Needed 300 times a year, this lid closes the connector box on the back of a welding robot, 166 × 158 mm over its 1.5 mm walls, against a foam tape 6 mm wide stuck to the lid. Counted from the box's centre, it rests on four M6 spacers on a 132 × 112 mm rectangle and carries the cable harness's clamp on two more at 32 mm either side on the horizontal centre line. It also has to hold a power socket (opening 86 × 35, flange 113 × 43, four M4 screws on 103 × 32), an M32 signal socket with a 38 mm body, and a conduit clip 40 mm across on one M5 screw, all in splash and dust.

Everything that plugs in hangs on this lid, so it is a flat 2 mm plate of DC01, laser cut, tumbled and powder coated. There are no bends to disturb the foam's seat.

It measures 170 × 162 mm, 2 mm over the box all round. A 6 mm tape along its edge then has the 1.5 mm wall close to its middle.

The fittings stand in a column on the centre line. The power socket's window is 32 mm above centre, so its flange ends 10.5 mm above the line and clears the heads of the two clamp screws, which reach 5 mm. The signal socket's 32.5 mm hole is 16 mm below centre, between those screws. The clip's 5.5 mm hole is 58 mm below centre, near the lower edge. Six 6.6 mm holes take the M6 screws, and four of 4.5 mm the power socket's.

The lid has an earth stud of its own. The socket brings 220 V to the motors and powder lies under every screw head and spacer, so the screws alone wouldn't surely earth the plate, and a loose power contact could make it live. An M6 steel stud 12 mm long is therefore welded to its back after tumbling, 40 mm left of centre seen from the front and 40 mm below. The stud and a 14 mm circle round its foot are masked from the powder. A nut and lock washer hold an M6 ring terminal on it, with a 2.5 mm² lead to the power socket's earth pin. That lead, 150 mm long with its terminal, is asked of the harness's designer. The stud serves the earth alone, so that undoing a lid or clamp screw can't loosen it.

The part in OpenSCAD (millimetres):

```openscad
// Box lid.

$fn = 96;
eps = 0.01;

// clearance holes
M4_CLEAR = 4.5;
M5_CLEAR = 5.5;
M6_CLEAR = 6.6;

function ring(count, circle, start = 0) =
    [for (k = [0 : count - 1]) circle / 2 * [cos(start + 360 * k / count), sin(start + 360 * k / count)]];

function corners(wide, high) =
    [for (s = [[1, 1], [-1, 1], [-1, -1], [1, -1]]) [s.x * wide / 2, s.y * high / 2]];

BOX_SIZE = [166, 158];
LID_SHEET = 2;
LID_RIM = 2;
LID_CORNER = 4;
BOX_BOLTS = corners(132, 112);

// on the lid
POWER_AT = [0, 32];
SIGNAL_AT = [0, -16];
LID_CLIP_AT = [0, -58];

POWER_WINDOW = [86, 35];
POWER_BOLTS = corners(103, 32);
SIGNAL_THREAD = 32;
COLLAR_HOLES = ring(2, 64);

// welded to the back; it and a 14 mm circle round its foot stay free of powder
EARTH_STUD_SIZE = 6;
EARTH_STUD_LENGTH = 12;
EARTH_STUD_AT = [-40, -40];

WINDOW_CORNER = 2;

module rounded_rectangle(size, corner) {
    offset(r = corner)
        square([size.x - 2 * corner, size.y - 2 * corner], center = true);
}

module holes(d, spots) {
    for (spot = spots)
        translate(spot) circle(d = d);
}

// A laser-cut plate
module plate() {
    linear_extrude(LID_SHEET)
        difference() {
            rounded_rectangle([BOX_SIZE.x + 2 * LID_RIM, BOX_SIZE.y + 2 * LID_RIM], LID_CORNER);
            holes(M6_CLEAR, BOX_BOLTS);
            holes(M6_CLEAR, COLLAR_HOLES);
            translate(POWER_AT) holes(M4_CLEAR, POWER_BOLTS);
            holes(M5_CLEAR, [LID_CLIP_AT]);
            holes(SIGNAL_THREAD + 0.5, [SIGNAL_AT]);
            translate(POWER_AT) rounded_rectangle(POWER_WINDOW, WINDOW_CORNER);
        }
}

module earth_stud() {
    translate([EARTH_STUD_AT.x, EARTH_STUD_AT.y, -EARTH_STUD_LENGTH])
        cylinder(d = EARTH_STUD_SIZE, h = EARTH_STUD_LENGTH + eps);
}

union() {
    plate();
    earth_stud();
}
```
